Rain must be kept off the switch box on top of a mixer's motor. Take the gear cover's flat rear face as zero, and heights from the output shaft's axis, which lies in the machine's middle plane.

The box's lid is 131 mm wide, lies 13 mm above the axis with screw heads to 16 mm, and spans 12 to 192 mm behind the face. Switches on the box's sides must stay within reach.

The only fixing points are two M6 holes in the gear cover, 14 mm deep, 25 mm either side of the middle and 74 mm up. The cover is flat around them and, between 35 and 80 mm each side of the middle, down to the axis. Somebody will lean on the hood: allow 200 N at its rear edge. The drive vibrates. Quantity: 2,000 a year.

A folded roof does this in one piece: 3.04 mm S235, 140 mm wide and 222 mm long over the sides' rounded ends. The roof itself ends at 204 mm, so it overhangs the lid at both sides and, by 12 mm, at the rear. The sides come down 42 mm, to the level of the screw heads, and leave the switches free.

At the front a tab, 110 mm wide, turns up against the gear cover and takes the two screws through 6.6 mm holes. Wedge-locking washers hold them against vibration.

A hand at the very rear, on the ends of the sides, makes 200 N × 222 mm = 44 N m. The tab's bend alone would see 262 MPa, above the steel's yield of 235. So below the top bends the sides run on to the gear cover and prop against it, about 42 mm under the screws. The bend then sees about 110 MPa.

The sides' rear ends are rounded, for hands. The blank is laser cut, folded on a press brake and powder coated.

The model, in FreeCAD:

```python
"""Rain hood. Top on z = 0; the tab at x = 0 stands up against the gear cover."""

import FreeCAD as App
import Part
from FreeCAD import Vector

THICK_SHEET = 3.04
BEND_R = 3.5
CASE_HOLE = 6.6
HOOD_SCREWS = [(-25, 74), (25, 74)]
HOOD_W, HOOD_L, HOOD_H, HOOD_TOP, HOOD_TAB_W, HOOD_TAB_H = 140, 222, 42, 58, 110, 28
HOOD_NOSE_R = (HOOD_H - BEND_R - THICK_SHEET) / 2
HOOD_NECK, HOOD_STRUT_H = BEND_R + THICK_SHEET + 3, 32  # the sides' bends begin here; below them the sides run on and bear on the gear cover

outer_r = BEND_R + THICK_SHEET
outer_y = HOOD_W / 2
inner_y = outer_y - THICK_SHEET


def bend(start, end, center):
    """Quarter arc from start to end about center."""
    radius = (start - center).Length
    middle = center + ((start - center) + (end - center)).normalize() * radius
    return Part.Arc(start, middle, end).toShape()


# A folded U, its web on z = 0 and its legs down
left = [
    Vector(HOOD_NECK, -inner_y, -outer_r),
    Vector(HOOD_NECK, -inner_y, -HOOD_H),
    Vector(HOOD_NECK, -outer_y, -HOOD_H),
    Vector(HOOD_NECK, -outer_y, -outer_r),
]
top = [
    Vector(HOOD_NECK, -outer_y + outer_r, 0),
    Vector(HOOD_NECK, outer_y - outer_r, 0),
]
right = [
    Vector(HOOD_NECK, outer_y, -outer_r),
    Vector(HOOD_NECK, outer_y, -HOOD_H),
    Vector(HOOD_NECK, inner_y, -HOOD_H),
    Vector(HOOD_NECK, inner_y, -outer_r),
]
under = [
    Vector(HOOD_NECK, inner_y - BEND_R, -THICK_SHEET),
    Vector(HOOD_NECK, -inner_y + BEND_R, -THICK_SHEET),
]
left_center = Vector(HOOD_NECK, -outer_y + outer_r, -outer_r)
right_center = Vector(HOOD_NECK, outer_y - outer_r, -outer_r)
profile = Part.Wire([
    Part.makePolygon(left),
    bend(left[-1], top[0], left_center),
    Part.makePolygon(top),
    bend(top[-1], right[0], right_center),
    Part.makePolygon(right),
    bend(right[-1], under[0], right_center),
    Part.makePolygon(under),
    bend(under[-1], left[0], left_center),
])
hood = Part.Face(profile).extrude(Vector(HOOD_L - HOOD_NOSE_R - HOOD_NECK, 0, 0))

# Round noses and struts of the two sides
sides = []
for side in (-1, 1):
    y = side * (HOOD_W - THICK_SHEET) / 2 - THICK_SHEET / 2
    nose_x = HOOD_L - HOOD_NOSE_R
    low = Vector(nose_x, y, -HOOD_H)
    tip = Vector(HOOD_L, y, HOOD_NOSE_R - HOOD_H)
    high = Vector(nose_x, y, 2 * HOOD_NOSE_R - HOOD_H)
    outline = Part.Wire([
        Part.Arc(low, tip, high).toShape(),
        Part.LineSegment(high, low).toShape(),
    ])
    nose = Part.Face(outline).extrude(Vector(0, THICK_SHEET, 0))
    strut = Part.makeBox(HOOD_NECK, THICK_SHEET, HOOD_STRUT_H, Vector(0, y, -HOOD_H))
    sides += [nose, strut]

# Tab, bent up from the top
tab_y = -HOOD_TAB_W / 2
outside = [
    Vector(0, tab_y, BEND_R),
    Vector(0, tab_y, HOOD_TAB_H),
    Vector(THICK_SHEET, tab_y, HOOD_TAB_H),
    Vector(THICK_SHEET, tab_y, BEND_R),
]
root = [
    Vector(outer_r, tab_y, 0),
    Vector(HOOD_NECK, tab_y, 0),
    Vector(HOOD_NECK, tab_y, -THICK_SHEET),
    Vector(outer_r, tab_y, -THICK_SHEET),
]
tab_center = Vector(outer_r, tab_y, BEND_R)
profile = Part.Wire([
    Part.makePolygon(outside),
    bend(outside[-1], root[0], tab_center),
    Part.makePolygon(root),
    bend(root[-1], outside[0], tab_center),
])
tab = Part.Face(profile).extrude(Vector(0, HOOD_TAB_W, 0))

screw_holes = [
    Part.makeCylinder(
        CASE_HOLE / 2,
        3 * THICK_SHEET,
        Vector(-1.5 * THICK_SHEET, y, z - HOOD_TOP),
        Vector(1, 0, 0),
    )
    for y, z in HOOD_SCREWS
]

result = hood.multiFuse(sides + [tab]).cut(screw_holes).removeSplitter()
Part.show(result)
```
